On a heavy floor vehicle, a rocking axle hangs the chassis from its cross beam, and this part links the beam's left end to the pivot below. All positions are from the pivot's axis. The beam, a steel box 100 mm wide and 60 mm high, ends against the part's inner face; its middle lies 273 mm up and 110 mm towards the vehicle's end. At the pivot sits a spherical bearing, 47 mm across with an outer ring 18 mm wide. A fixed buffer post of 38 mm, 175 mm above the pivot, limits the swing to 3.5° each way. The chassis wall stands 26 mm outside the beam's end. The pivot loads the part with up to 17.5 kN downwards and 2.6 kN sideways. Yearly need: 100.

A 20 mm plate of S355 fits the 26 mm gap and leaves 6 mm to the wall. It is laser-cut, bored for the bearing and welded to the beam, with 5 to 8 mm of ledge for the weld at the beam's outer side and top.

The buffer moves 175 x sin 3.5° = 10.7 mm each way, so its hole is 59.4 mm. This is the weakest section, with 58 and 22 mm of metal beside the hole. The side force gives 2.6 kN x 175 mm / 5,340 mm³ = 85 MPa, and the hanging load about 24 MPa more.

The bearing is pressed in from the inner face, 18 mm deep, against a 2 mm shoulder with a 42 mm opening. Under load the beam's ends droop and draw the cheek inwards, which pushes the shoulder against the bearing.

CAD program (FreeCAD, mm):

```python
"""Left rocker cheek."""

import math
import FreeCAD as App
import Part
from FreeCAD import Vector

LEAD_IN = 0.5
PIVOT_Y = 585
PIVOT_Z = 95
RING_Z, SEAT_DEPTH = (280, 320), 2  # these set the height of the beam's underside over the floor, ROCKER_Z[1]
ROCKER_Z = (RING_Z[1] - SEAT_DEPTH, RING_Z[1] - SEAT_DEPTH + 20)
ROCKER_SWING = 3.5
STOP_ARM = 175
BUFFER_TUBE = (28, 38)
STOP_HOLE = round(BUFFER_TUBE[1] + 2 * STOP_ARM * math.sin(math.radians(ROCKER_SWING)), 1)
BEAM = (100, 60, 8, 12)
BEAM_Y = 695
ROCKER_CHEEK_T = 20
BEARING = (30, 47, 22, 18)
BEARING_SHOULDER = 42
BOSS_R = 35
BEARING_SEAT = BEARING[1] - 0.03  # P7, a press fit


def rod(d, span, place=(0, 0)):
    """A cylinder along x, through a point in y and z."""
    return Part.makeCylinder(d / 2, abs(span[1] - span[0]), Vector(min(span), *place), Vector(1, 0, 0))


def seat(body, d, span, place=(0, 0)):
    """A bore that fits, with a lead-in at the second end of its span."""
    way = math.copysign(1, span[1] - span[0])
    lead_in = Part.makeCone(d / 2, d / 2 + LEAD_IN, LEAD_IN, Vector(span[1] - way * LEAD_IN, *place), Vector(way, 0, 0))
    return body.cut(rod(d, span, place)).cut(lead_in)


def make_rocker_cheek():
    """About the pivot, in y and z. The bearing goes in from the inner face, against a shoulder."""
    back, low, top = PIVOT_Y - BEAM_Y - BEAM[0] / 2 - 5, ROCKER_Z[0] - PIVOT_Z - 12, ROCKER_Z[1] + BEAM[1] - PIVOT_Z + 8
    inner, face = STOP_HOLE / 2 + 22, ROCKER_CHEEK_T / 2
    points = [(back, low), (-90, low - 30), (-BOSS_R, 30), (-BOSS_R, -BOSS_R), (BOSS_R, -BOSS_R), (inner, STOP_ARM), (inner, low + 10), (back + BEAM[0] + 15, top), (back, top)]
    outline = Part.makePolygon([Vector(-face, y, z) for y, z in points + points[:1]])
    cheek = Part.Face(outline).extrude(Vector(ROCKER_CHEEK_T, 0, 0))

    corners = [e for e in cheek.Edges if e.BoundBox.XLength > face and e.CenterOfMass.z < -BOSS_R + 0.1]
    cheek = cheek.makeFillet(BOSS_R - 4, corners)
    corners = [e for e in cheek.Edges if e.BoundBox.XLength > face and e.CenterOfMass.z > BOSS_R / 2]
    cheek = cheek.makeFillet(10, corners)

    cheek = cheek.cut(rod(STOP_HOLE, (-face, face), (0, STOP_ARM)))
    cheek = cheek.cut(rod(BEARING_SHOULDER, (-face, face)))
    return seat(cheek, BEARING_SEAT, (BEARING[3] - face, -face))


result = make_rocker_cheek().mirror(Vector(0, 0, 0), Vector(1, 0, 0))
Part.show(result)
```
